- Three of these hold a resolver's stator in its recess. Slackened, they let it turn for zeroing. 9,000 a year.
- Datum: axis of the M3 screw, tightened to 0.5 N m into the face of the hub.
- Toward the motor axis, the resolver's rim begins 5.5 mm away and stands 0.5 mm above the hub's face. Its taller body begins at 7 mm and must not be touched.
- Away from the axis, a small flat rest lies 5 mm out, level with the hub's face.
- Each must press the rim with at least 300 N, whatever the rim's exact height.
- Inside a closed housing, warm and dry.

A flat plate would tilt, from the rim down to the hub's face, and the screw's head would bear on one edge. This one stands level on a heel 5 mm outside the screw and rocks on it, so its nose always reaches the rim.

The heel is 2.5 mm across and 0.5 mm high, equal to the rim's stand. It is half-sheared out of the sheet in the same progressive die that punches the hole and the outline, so it costs no extra piece. The nose ends 6.3 mm from the screw, 0.7 mm short of the resolver's body. The 3.4 mm hole lets the clamp slide 0.2 mm on its screw, so a nose that ends only 0.2 mm short can touch the body. Slid either way, this one clears the body by about 0.5 mm and still laps the rim by about 0.6 mm.

At 0.5 N m an M3 screw pulls about 830 N, and the levers put 830 × 5/10.5 = 400 N on the rim. The plate is S355, 2.5 mm thick and 10 wide. Beside the 3.4 mm hole the bending stress is about 320 MPa, just under yield, so a tighter screw would bend it. Zinc plating protects it.

CAD program (build123d, mm):

```python
"""Resolver clamp, drawn heel up: the origin is on the screw's axis, and z points into the hub."""

from math import hypot
from build123d import *

CLEARANCE = {3: 3.4, 4: 4.5, 5: 5.5}
RESOLVER_D = 50
CLAMP_PCD = 64
CLAMP_W = 10
CLAMP_T = 2.5
CLAMP_TAIL = 8.5
HEEL_X, HEEL_D, HEEL_H = 5, 2.5, 0.5  # a clamp rocks on its heel, so its nose always reaches the rim
ON_FLOOR = (Align.CENTER, Align.CENTER, Align.MIN)


def mirrored(half):
    """A closed outline from its half on the +y side."""
    return half + [(x, -y, *rest) for x, y, *rest in reversed(half)]


def anticlockwise(corners):
    return corners if sum(a[0] * b[1] - b[0] * a[1] for a, b in zip(corners, corners[1:] + corners[:1])) > 0 else corners[::-1]


def outline(corners, plane=Plane.XY):
    """A sketch through corners (u, v) or (u, v, radius), facing along the plane's normal."""
    corners = anticlockwise(corners)
    with BuildSketch(plane) as sketch:
        Polygon(*[c[:2] for c in corners], align=None)
        for radius in sorted({c[2] for c in corners if len(c) > 2}):
            spots = [c for c in corners if c[2:] == (radius,)]
            fillet([v for v in sketch.vertices() if any(hypot(v.X - c[0], v.Y - c[1]) < 1e-6 for c in spots)], radius)
    return sketch.sketch


def clamp_corners():
    """About its screw; the nose, toward -x, bears on the resolver's rim."""
    nose = (RESOLVER_D - CLAMP_PCD) / 2 + 0.7  # clear of the resolver's body, though the clamp can slide 0.2 on its screw
    return mirrored([(CLAMP_TAIL, CLAMP_W / 2, 3), (nose, CLAMP_W / 2, 1)])


with BuildPart() as clamp:
    extrude(outline(clamp_corners()), amount=CLAMP_T)
    Hole(CLEARANCE[3] / 2)
    # half-sheared heel
    with Locations((HEEL_X, 0, 0)):
        Cylinder(HEEL_D / 2, HEEL_H, align=ON_FLOOR, mode=Mode.SUBTRACT)
    with Locations((HEEL_X, 0, CLAMP_T)):
        Cylinder(HEEL_D / 2, HEEL_H, align=ON_FLOOR)

result = clamp.part
```
